When a pallet truck lifts, a crank at the rear of each fork pulls a long rod, which swings the front rollers down. The rod's pin is held on both sides; this part is one of the two sides. Datum: the crank's pivot axis and the fork's middle plane.

- Pivot: a steel tube of 40 mm outside diameter, which must turn with the part.
- Rod pin: 22 mm, in a pressed bush of 25 outside. With the forks down its axis lies 50 ahead of the pivot and 19 below.
- Load: half of the rod's 50 kN, nearly level.
- Motion: 48 degrees per lift.
- Room: from the rod's eye, 46.5 off the middle plane, to the fork's rib at 62.5.
- Two per truck, 50 a year.

It carries 25 kN over a distance of 53.5 mm, so I make it a thick flat plate: 15 mm S355, cut by laser, with the bush hole reamed to 25. That fills the 16 mm of room with 0.5 left on each side.

Round the bush the eye has a radius of 22. The metal beside the hole is 2 x 9.5 x 15 = 285 mm2, which gives 88 MPa. The bush sees 25,000 / (22 x 15) = 76 MPa, fit for slow swinging.

The pivot end has a radius of 29 round a 40.3 mm hole, and straight flanks join the two eyes. The tube slips in and is welded on the inner face only, because a bead on the outside would rub on the rib.

The part in CadQuery (millimetres):

```python
"""Lever. The pivot axis is y, -x points ahead and z up; y = 0 is the plate's own middle plane, 54.5 off the fork's."""

import math
import cadquery as cq

LEVER_END = (-50, -19)
ROD_BUSH = 25
ARM_T = 15
CRANK_BOSS, CRANK_EYE = 29, 22
PIVOT_TUBE = 40


def link(a, ra, b, rb):
    """A face round two eyes."""
    way = math.atan2(b[1] - a[1], b[0] - a[0])
    slant = math.acos((ra - rb) / math.dist(a, b))

    def rim(c, r, angle):
        return (c[0] + r * math.cos(angle), c[1] + r * math.sin(angle))

    return (
        cq.Workplane("XZ")
        .moveTo(*rim(a, ra, way - slant))
        .lineTo(*rim(b, rb, way - slant))
        .threePointArc(rim(b, rb, way), rim(b, rb, way + slant))
        .lineTo(*rim(a, ra, way + slant))
        .threePointArc(rim(a, ra, way + math.pi), rim(a, ra, way - slant))
        .close()
    )


result = (
    link((0, 0), CRANK_BOSS, LEVER_END, CRANK_EYE)
    .moveTo(0, 0)
    .circle((PIVOT_TUBE + 0.3) / 2)
    .moveTo(*LEVER_END)
    .circle(ROD_BUSH / 2)
    .extrude(ARM_T / 2, both=True)
)
```
